Right-hand wall of a fixed saw guard. Origin: spindle axis with the head raised; x to the rear, z up, mm.

The blade is 350 across. The wall's outer face lies 27 from its middle plane. The spindle nose, 92 across, passes through the wall; it travels 145 down and may overrun 7 upward. A carrier neck, x −114 to −110, z −23 to 5, passes too and moves with it. Hinged flaps cover the nose's slot; they hang from a 5 mm stud at x 0, z 161.

Welded neighbours: front panel at x −191, its chin sloping from z −145 to x −174, z −166; rear plate to x 187; top plate at z 186; a cover above it at z 226, ending at x 179. A movable floor closes against the lower edge at z −169. Someone may lean on the guard with 100 N. Fingers must not reach the teeth (ISO 13857). 150 a year.

The wall is a flat sheet, 2 mm DC01, laser-cut, with one bar welded on: all its other stiffness comes from the plates welded round it. I carry it up past the top plate to z 226, so that wall, top plate and cover can form a closed box along the guard's upper edge.

At full stroke the nose reaches z −191, below the wall, so its slot must be open at the bottom. It runs from x −57 to 49 and ends at z 55, 9 mm above the raised nose, which leaves 2 mm after the overrun. Its upper corners have a 40 mm radius.

The carrier neck gets its own slit, also open below, because the neck comes down to z −168. It is 7 mm wide, 1.5 mm clear on each side, and ends at z 16. ISO 13857 asks 20 mm behind an opening of that width; the blade is nearly 26 mm behind the outer face.

The tongue between slit and slot is too weak in plain sheet. It is 51.5 mm wide and hangs 185 mm below the slit's end, out of reach of the plates: without a bar, 100 N at its lower end gives 540 N/mm² and, by the elastic sum, 29 mm of bend, so it yields and reaches the blade, 24 mm behind its inner face. I therefore stiffen it with a flat bar 20 × 4 of S355 on the outer face, from x −107 to −87 and from z −166 up to 226, past the top plate to the cover; if it ended lower, the plain sheet above it would bend instead. Its weld runs along the rear edge, so that no bead narrows the neck's slit. Held by top plate and cover alone, tongue and bar bend 14.5 mm at 240 N/mm² and stay 9 mm short of the blade; the front panel's hold on the sheet makes it less. The gearbox, which passes 7 mm outside the wall there, still clears the bar by 3 mm, and the motor above it by 2.7 mm.

A 5 mm hole takes the flaps' stud. The front corner is cut to follow the chin.

The model, in build123d:

```python
"""Guard wall. The origin is on the floor: the raised spindle's axis lies at x -85, z 1414, and the blade's middle plane at y 0."""

from build123d import *

SHEET = 2
COLUMN_TOP = 1620
THROAT_X = 102
CAP_T = 20
OVERRUN = 9
SPINDLE_X, SPINDLE_Z = SPINDLE_AT = -85, 1414
BOX_X = (-195, -4)
NOSE_D = 92
GUARD_X = -278
GUARD_Z = (1245, 1600)
GUARD_WALL_Y = -27
STAY_END = THROAT_X - 8
STAY_Z = COLUMN_TOP + CAP_T
FLAP_PIVOT = (SPINDLE_X, 1575)
BAR_X, BAR_T = (-192, -172), 4  # stiffens the tongue between slit and slot
UP, DOWN = [(Align.CENTER, Align.CENTER, end) for end in (Align.MIN, Align.MAX)]
CUT = Mode.SUBTRACT
PX = (1, 0, 0)
PY = (0, 1, 0)
PZ = (0, 0, 1)
AXES = {"x": (Plane.YZ, PX), "y": (Plane.XZ, PY), "z": (Plane.XY, PZ)}


def aim(at, way):
    """A place whose z points along way."""
    return Location(Plane(origin=at, x_dir=PY if abs(way[0]) > 0.9 else PX, z_dir=way))


def boss(points, way, d, length, mode=Mode.ADD):
    with Locations(*[aim(p, way) for p in points]):
        Cylinder(d / 2, length, align=UP, mode=mode)


def drill(points, way, d, depth):
    boss(points, way, d, depth, CUT)


def outline(points):
    """A sketch through (u, v) or (u, v, corner radius)."""
    if isinstance(points, Sketch):
        return points
    with BuildSketch(mode=Mode.PRIVATE) as sketch:
        Polygon(*[p[:2] for p in points], align=None)
        for p in points:
            if len(p) > 2 and p[2]:
                fillet(sketch.vertices().sort_by_distance((*p[:2], 0))[0], p[2])
    return sketch.sketch


def prism(axis, points, span, mode=Mode.ADD):
    """An outline in (y, z), (x, z) or (x, y), extruded over a span of the axis."""
    plane, way = AXES[axis]
    extrude(Pos(Vector(way) * min(span)) * (plane * outline(points)), abs(span[1] - span[0]), dir=way, mode=mode)


CHIP_NECK = (4, -31)
GUARD_IN = GUARD_WALL_Y + SHEET
GUARD_CHIN = (1267, -262)  # where the front panel folds under, and how far back

(z0, z1), half, slit = GUARD_Z, NOSE_D / 2 + 3, (BOX_X[0] - CHIP_NECK[0] - 1.5, BOX_X[0] + 1.5)
arch = SPINDLE_Z + NOSE_D / 2 + OVERRUN
with BuildPart() as wall:
    prism("y", [(GUARD_X + SHEET, STAY_Z), (GUARD_X + SHEET, GUARD_CHIN[0] + 2), (GUARD_CHIN[1] + 3, z0 + 3), (slit[0], z0 + 3, 2), (slit[0], 1430, 3), (slit[1], 1430, 3), (slit[1], z0, 2),
                (SPINDLE_X - half - 8, z0, 3), (SPINDLE_X - half - 8, arch, 40), (SPINDLE_X + half, arch, 40), (SPINDLE_X + half, z0, 8), (THROAT_X, z0), (THROAT_X, z1),
                (STAY_END, STAY_Z)], (GUARD_WALL_Y, GUARD_IN))
    drill([(FLAP_PIVOT[0], GUARD_WALL_Y, FLAP_PIVOT[1])], PY, 5, SHEET)
    prism("y", [(BAR_X[0], z0 + 3), (BAR_X[1], z0 + 3), (BAR_X[1], STAY_Z), (BAR_X[0], STAY_Z)], (GUARD_WALL_Y - BAR_T, GUARD_WALL_Y))  # flat bar of S355, welded along its rear edge

result = wall.part
```
